This is the body of a robot's wrist joint, with a side branch to the link before it. The datum is where the branch meets the joint's axis; z points to the cap. From the open end at z = −63 mm comes a gear unit: 110 mm flange seated at −42, 90 mm pilot, twelve M4 on a 102 mm circle. A 113 mm lip seal, 4 mm wide, closes that end. A stator 85 mm across is bonded in from −3.5 to 9.5. An end shield seats at 17 with four M3 on a 94 mm circle. A sealed cap closes the top at 61, with four M3 on a 98 mm circle. The branch takes a 99 mm g6 spigot, 12 mm deep, from a face 73 mm out, with twelve radial M4 screws and a 4 mm key pin. A hose block needs two M5 threads, 18 mm apart, opposite the branch at −5. Torque peaks at 204 N·m; sealing is IP54; 2400 are needed a year.

Two crossing hollow cylinders with lugs inside, 2400 times a year, are best cast. The cap's lugs overhang the room below them, so a steel core could not be drawn. A356 is poured into a permanent mould round a sand core, then milled from three sides, drilled and painted.

The barrel is 118 mm across, enough for the gear's 110 mm flange to enter. Round the stator only 16.5 mm remain to the outside. A separate sleeve and wall would leave about 6 mm for a fragile core, so that ring is solid except at the branch, and it takes the motor's heat straight to the skin. Above it the wall thins to 4.5 mm.

The branch is 112 mm across, with a 99 mm H7 bore, countersunk holes and a keyway. By friction its screws hold 12 x 4.4 kN x 0.15 x 0.0495 m = 390 N·m of twist, or about 250 of bending, against 204.

At the top, a 112 mm bore centres the cap and has a groove for a 2.5 mm O-ring.

CAD program (CadQuery, mm):

```python
"""Wrist housing."""

import cadquery as cq

STATOR_BOND = 0.06
LEAD_IN = 0.5
THREAD_PITCH = {3: 0.5, 4: 0.7, 5: 0.8}
TAP_DRILL = {3: 2.5, 4: 3.3, 5: 4.2}
CLEARANCE = {4: 4.5}
SUNK_HEAD, SUNK_BELOW = 2.24, 0.4  # head in diameters; its face under a round surface


class SMALL:
    r, bore, deep = 56, 49.5, 12
    m, count = 4, 12


KEYWAY_W, KEYWAY_DEEP, KEYWAY_L, KEYWAY_CORNER = 4.02, 3.6, 7.5, 1.6


class GEAR_25:
    d, flange, pcd, count = 110, 9, 102, 12
    m, screw = 4, 16
    body, depth, nose, length = 90, 27.5, 21, 54.5


GEAR_PILOT = 10
SEAL_STEP, SEAL_BELOW = 1, 0.5  # the shoulder that stops the lip seal; its face inside the mouth


class WRIST_DRIVE:
    stator, winding, collar = 85, 5.5, 3
    shield_pcd, m, shield_screw = 94, 3, 14


MAGNET_OVER = 2
STATOR_STEP = 1.5
SHIELD_T = 8
SHIELD_ANGLE = 15
LUG_ANGLE = 45
REGISTER = 6
REGISTER_WALL = 3
CORD_Z = 2.7
CORD_GROOVE = 1.7
CORD_GROOVE_W = 3.2
LUG_R = 4
LUG_H = 14


class WRIST:
    """Heights in a joint, from the axis of its branch toward its cap."""

    r, wall, mouth, top = 59, 4.5, 63, 61
    ring, branch, blend, land = 49, 73, 3, 6
    socket, gear, drive, stack = SMALL, GEAR_25, WRIST_DRIVE, 13

    seat = gear.nose - mouth
    input = gear.length - mouth
    rotor_z = input + drive.collar
    stack_z = rotor_z + MAGNET_OVER
    shield_z = stack_z + stack + drive.winding + 2
    mouth_r = gear.d / 2 + 0.5
    seal_r, seal_w = mouth_r + SEAL_STEP, land - 2
    register_r = r - REGISTER_WALL
    gear_thread = gear.screw - gear.flange + 2
    shelf = seat + gear_thread + 6


BLOCK_Z = -5
BLOCK_SCREWS = 18
ACCESSORY_THREAD = 10.5


def turned(*corners):
    """Solid turned about z from its half section through corners (r, z)."""
    return cq.Workplane("XZ").polyline(corners).close().revolve()


def level(z):
    return cq.Workplane("XY", origin=(0, 0, z))


def tap(places, m, depth):
    """Blind threads, drilled two pitches deeper."""
    thread = places.circle(m / 2).extrude(-depth)
    return thread.union(places.circle(TAP_DRILL[m] / 2).extrude(-depth - 2 * THREAD_PITCH[m]))


def housing_skin(j):
    """Barrel and branch."""
    barrel = level(-j.mouth).circle(j.r).extrude(j.mouth + j.top).rotate((0, 0, 0), (0, 0, 1), 180)
    branch = cq.Workplane(cq.Plane((0, 0, 0), (0, 0, 1), (1, 0, 0))).circle(j.socket.r).extrude(j.branch)
    return barrel.union(branch).edges("%BSPLINE").fillet(j.blend)


def housing_room(j):
    """The cored inside: the room round the motor sleeve, the branch, and the relief round the gear."""
    g, d, c = j.gear, j.drive, j.socket
    gear_end, floor = j.seat + g.depth + 2, j.shield_z - 2
    sleeve, relief = g.body / 2 + 7, g.body / 2 + 1.5
    neck, stator = d.stator / 2 - STATOR_STEP, d.stator / 2 + STATOR_BOND

    room = level(floor).circle(j.r - j.wall).extrude(j.top - floor).faces("<Z").edges().fillet(2)
    room = room.union(cq.Workplane("YZ").circle(c.bore + 1.5).extrude(j.branch - c.deep - 1))

    casing = (
        turned((0, -j.mouth), (j.r - 0.5, -j.mouth), (j.r - 0.5, j.shelf),
               (sleeve, j.shelf + 8), (sleeve, floor), (0, floor))
        .edges("%CIRCLE")
        .filter(lambda e: abs(e.Center().z - (j.shelf + 8)) < 0.01)
        .fillet(4)
    )
    # bosses for the end shield
    bosses = (
        level(j.shield_z)
        .polarArray(d.shield_pcd / 2, SHIELD_ANGLE, 360, 4)
        .circle(d.m + 1)
        .extrude(-(j.shield_z - floor + 1))
    )
    # lugs for the cap
    lugs = (
        level(j.top - REGISTER)
        .polarArray(j.ring + 10, LUG_ANGLE, 360, 4)
        .slot2D(20 + 2 * LUG_R, 2 * LUG_R)
        .extrude(-LUG_H)
    )
    room = room.cut(casing).cut(bosses).cut(lugs)

    core = (
        turned((0, -j.mouth), (j.mouth_r, -j.mouth), (j.mouth_r, j.seat), (g.body / 2, j.seat),
               (g.body / 2, j.seat + GEAR_PILOT), (relief, j.seat + GEAR_PILOT + 1.5), (relief, gear_end),
               (neck, gear_end), (neck, j.stack_z), (stator, j.stack_z),
               (stator, j.shield_z + 5), (0, j.shield_z + 5))
        .edges("%CIRCLE")
        .filter(lambda e: abs(e.radius() - relief) < 0.01)
        .fillet(2)
    )
    return room.union(core)


def bore_socket(part, j):
    c = j.socket
    end = j.branch - c.deep - 1
    bore = (
        cq.Workplane("XZ")
        .polyline([(end, 0), (end, c.bore), (j.branch - LEAD_IN, c.bore), (j.branch, c.bore + LEAD_IN), (j.branch, 0)])
        .close()
        .revolve(360, (0, 0, 0), (1, 0, 0))
    )
    part = part.cut(bore)

    rim, hole, over = SUNK_HEAD * c.m / 2 + SUNK_BELOW, CLEARANCE[c.m] / 2, 1
    depth = c.r - c.bore + 1
    screw = turned(
        (0, over), (rim + over, over), (hole, hole - rim), (hole, -depth), (0, -depth)
    ).translate((j.branch - c.deep / 2, 0, c.r))
    for k in range(c.count):
        part = part.cut(screw.rotate((0, 0, 0), (1, 0, 0), 360 * (k + 0.5) / c.count))

    keyway = (
        cq.Workplane("YZ", origin=(j.branch, 0, -c.bore))
        .rect(KEYWAY_W, 2 * KEYWAY_DEEP)
        .extrude(-KEYWAY_L)
        .edges("|X")
        .fillet(KEYWAY_CORNER)
    )
    return part.cut(keyway)


j = WRIST

part = housing_skin(j).cut(housing_room(j))
part = bore_socket(part, j)

r, groove = j.register_r, [j.top - CORD_Z + side * CORD_GROOVE_W / 2 for side in (1, -1)]
part = part.cut(
    turned((0, j.top), (r + LEAD_IN, j.top), (r, j.top - LEAD_IN), (r, groove[0]),
           (r + CORD_GROOVE, groove[0]), (r + CORD_GROOVE, groove[1]), (r, groove[1]),
           (r, j.top - REGISTER), (0, j.top - REGISTER))
)

# lead-ins for seal and gear
seal_end = -j.mouth + SEAL_BELOW + j.seal_w
part = part.cut(
    turned((0, -j.mouth), (j.seal_r + LEAD_IN, -j.mouth), (j.seal_r, -j.mouth + LEAD_IN),
           (j.seal_r, seal_end), (0, seal_end))
)
gear_r = j.gear.body / 2
part = part.cut(
    turned((0, j.seat), (gear_r + LEAD_IN, j.seat), (gear_r, j.seat + LEAD_IN), (0, j.seat + LEAD_IN))
)

gear_screws = cq.Workplane(cq.Plane((0, 0, j.seat), (1, 0, 0), (0, 0, -1))).polarArray(
    j.gear.pcd / 2, 0, 360, j.gear.count
)
part = part.cut(tap(gear_screws, j.gear.m, j.gear_thread))

shield_screws = level(j.shield_z).polarArray(j.drive.shield_pcd / 2, SHIELD_ANGLE, 360, 4)
part = part.cut(tap(shield_screws, j.drive.m, j.drive.shield_screw - SHIELD_T + 2))

cap_screws = level(j.top - REGISTER).polarArray(j.ring, LUG_ANGLE, 360, 4)
part = part.cut(tap(cap_screws, 3, 8))

# M5 threads in the housing's back for the holders of a hose
block_screws = cq.Workplane("ZY", origin=(-j.r, 0, BLOCK_Z)).pushPoints(
    [(0, side * BLOCK_SCREWS / 2) for side in (1, -1)]
)
part = part.cut(tap(block_screws, 5, ACCESSORY_THREAD))

result = part
```
